The coil of our balance hangs from a lever arm into the ring gap of a magnet, and this part carries it. Take the arm's flat underside as datum, on the magnet's axis, and measure downwards.

The arm is 1 mm thick, with 4 mm holes at ±7 mm and a 6 mm hole on the axis. The pole is 23 mm across, lies at 4 to 10 mm and has a 4 mm bore. Around it is a pot with a 32 mm bore and its floor at 17 mm. The winding has a 25.7 mm bore, is 30 mm across and 6 mm high, and must lie level with the pole.

Arm and coil swing about 0.4 mm each way and must never touch pole or pot. The coil has to be centred on the pole at assembly. It pushes with 0.11 N, and its enamelled wire must be safe from a short to the carrier. Nothing magnetic, please. We build 3,000 balances a year.

Between pole and pot there are 4.5 mm of radius to share. The former takes a wall of 0.8 mm, with 0.5 mm of air to the pole. The winding then keeps 1 mm of air to the pot.

It is turned from 6061 aluminium, which the magnet does not pull and which holds so thin a wall. The winding is glued on. Its bore leaves only 0.05 mm all round for glue, and where it rests on the flange no film is sure, so on bare metal the wire's enamel alone would guard against a short. The former is therefore anodised, 10 µm thick, which puts a layer of oxide that does not conduct between the metal and the whole winding. This layer is weak on a sharp edge, so the outer edges, which the winding slides over and rests on, are broken by 0.2 mm. All sizes hold after anodising, that of the 4 mm hole too. In the bath the former hangs by its tapped holes, where the bare spots left by the contacts touch no wire.

A 1 mm flange at the lower end, 30 mm across like the winding, holds the coil level with the pole. The top is 3 mm thick and tapped M3 at ±7 mm, so a 4 mm screw through the 1 mm arm ends flush inside. Below it, 1 mm remains above the pole, more than the 0.4 mm swing.

The hole on the axis is 4 mm, the same as the pole's bore. A gauge pin through both centres the coil while the screws are tightened, and the arm's larger holes allow the shift.

The part in FreeCAD (millimetres):

```python
"""Coil former. Its flanged lower end lies at z = 0 and the arm's underside at z = 11, with z upwards."""

import FreeCAD as App
import Part
from FreeCAD import Vector

SIDES = (-1, 1)
CENTRE_D, COIL_SCREWS = 4, [(s * 7, 0) for s in SIDES]  # one pin centres pot, magnet and pole; a gauge pin in the pole centres the coil while it is screwed tight
FORMER_BORE, FORMER_D, COIL_D, FORMER_H, FORMER_TOP = 24, 25.6, 30, 11, 3
EDGE = 0.2  # breaks the outer edges, where anodising is weak if they are sharp; all sizes hold after anodising, 0.01 thick


def holes(places, d, depth):
    """Holes that enter at each place, against its z."""
    return [Part.makeCylinder(d / 2, depth, Vector(*p), Vector(0, 0, -1)) for p in places]


def disc(d, height):
    """A cylinder on z = 0 with both its rims broken."""
    body = Part.makeCylinder(d / 2, height)
    return body.makeChamfer(EDGE, [edge for edge in body.Edges if len(edge.Vertexes) == 1])


inner = FORMER_H - FORMER_TOP
part = disc(FORMER_D, FORMER_H)  # its lower rim vanishes in the flange
part = part.fuse(disc(COIL_D, 1)).removeSplitter()
part = part.cut(Part.makeCylinder(FORMER_BORE / 2, inner))
part = part.cut(Part.makeCylinder(CENTRE_D / 2, FORMER_H))
part = part.cut(holes([(*p, FORMER_H) for p in COIL_SCREWS], 3, FORMER_TOP))

result = part.removeSplitter()
Part.show(result)
```
